A cast cover closes the motor room on a robot's turret. Its 6 mm thick skirt ends above a flat raised land on the deck, and this part closes the gap between them.

From the turret's axis (x, y, in mm), the skirt's middle line runs from an upright wall at (−49, −92) to (−49, 87), (76, 87), (138, −10) and back to the wall at (154, −92). The three corners are rounded 20, 30 and 40 mm. Along x = −49 the skirt is 8 mm thicker on its inner side.

- Closed gap: 7 mm.
- The cover comes in level from the side, its skirt 10 mm above the land, and then drops onto its seat.
- The land reaches 9 mm outside the middle line.
- Keep out dust and splashed water.
- The seal stays in place when fitters remove the cover.
- Sealant may close the two ends at the wall.
- Yearly need: 200.

Two rough castings meet here across a wide gap, so the seal has to be soft. Closed-cell foam takes up the unevenness and does not soak up water.

It is 10 mm thick, the most that lets the cover slide in over it. When the cover drops 3 mm, the foam is squeezed by 30%.

The strip is 18 mm wide and follows the skirt's middle line. Where the skirt is 6 mm thick, that leaves 6 mm on each side for misplacement. The strip's outer edge meets the edge of the land.

Laser-cutting it in one piece, corners included, leaves no joints along the run. The sheet is self-adhesive and sticks to the deck. Both ends meet the wall, where sealant closes the corners.

The part in build123d (millimetres):

```python
"""Turret skirt seal."""

import math
from build123d import *

def facing(way, x=0.0, y=0.0, z=0.0):
    """The plane at a point that looks along a link's axis. On "-y" its x and y are the link's x and z, on "+x" its y and z."""
    normal, across = {"+x": ((1, 0, 0), (0, 1, 0)), "-x": ((-1, 0, 0), (0, -1, 0)), "+y": ((0, 1, 0), (-1, 0, 0)),
                      "-y": ((0, -1, 0), (1, 0, 0)), "+z": ((0, 0, 1), (1, 0, 0)), "-z": ((0, 0, -1), (1, 0, 0))}[way]
    return Plane((x, y, z), x_dir=across, z_dir=normal)


def corner_arcs(corners, inset=0.0):
    """Start, middle and end of each rounded corner (x, y, r) of an anticlockwise polygon, drawn in by inset."""
    arcs = []
    for before, here, after in zip([corners[-1], *corners], corners, [*corners[1:], corners[0]]):
        point = Vector(here[:2])
        come, go = (point - Vector(before[:2])).normalized(), (Vector(after[:2]) - point).normalized()
        turn = math.atan2(come.cross(go).Z, come.dot(go))
        inward = Vector(-come.Y - go.Y, come.X + go.X).normalized()
        point += inward * (inset / math.cos(turn / 2))
        r = max(here[2] - math.copysign(1, turn) * inset, 0.5) if len(here) > 2 else 0
        leg = r * abs(math.tan(turn / 2))
        arcs.append((point - come * leg, point + inward * math.copysign(r / math.cos(turn / 2) - r, turn), point + go * leg))
    return arcs


def outline(corners, inset=0.0):
    arcs, edges = corner_arcs(corners, inset), []
    for (start, middle, end), (following, _, _) in zip(arcs, [*arcs[1:], arcs[0]]):
        if (end - start).length > 1e-6:
            edges.append(Edge.make_three_point_arc(start, middle, end))
        if (following - end).length > 1e-6:
            edges.append(Edge.make_line(end, following))
    return Wire(edges)


def slab(at, corners, z0, z1, inset=0.0):
    """A rounded polygon on a plane, extruded from z0 to z1."""
    return Solid.extrude(at.offset(z0) * Face(outline(corners, inset)), at.z_dir * (z1 - z0))


STOCK = 3
PLAN = facing("+z")
WALL_Y = -95
SKIRT = [(-49, -110), (157.5, -110), (138, -10, 40), (76, 87, 30), (-49, 87, 20)]
FOAM_W = 18
FOAM_T = 10

with BuildPart() as part:
    add(slab(PLAN, SKIRT, 0, FOAM_T, inset=-FOAM_W / 2))
    add(slab(PLAN, SKIRT, 0, FOAM_T, inset=FOAM_W / 2), mode=Mode.SUBTRACT)
    split(bisect_by=facing("+y", 0, WALL_Y + STOCK))

result = part.part
```
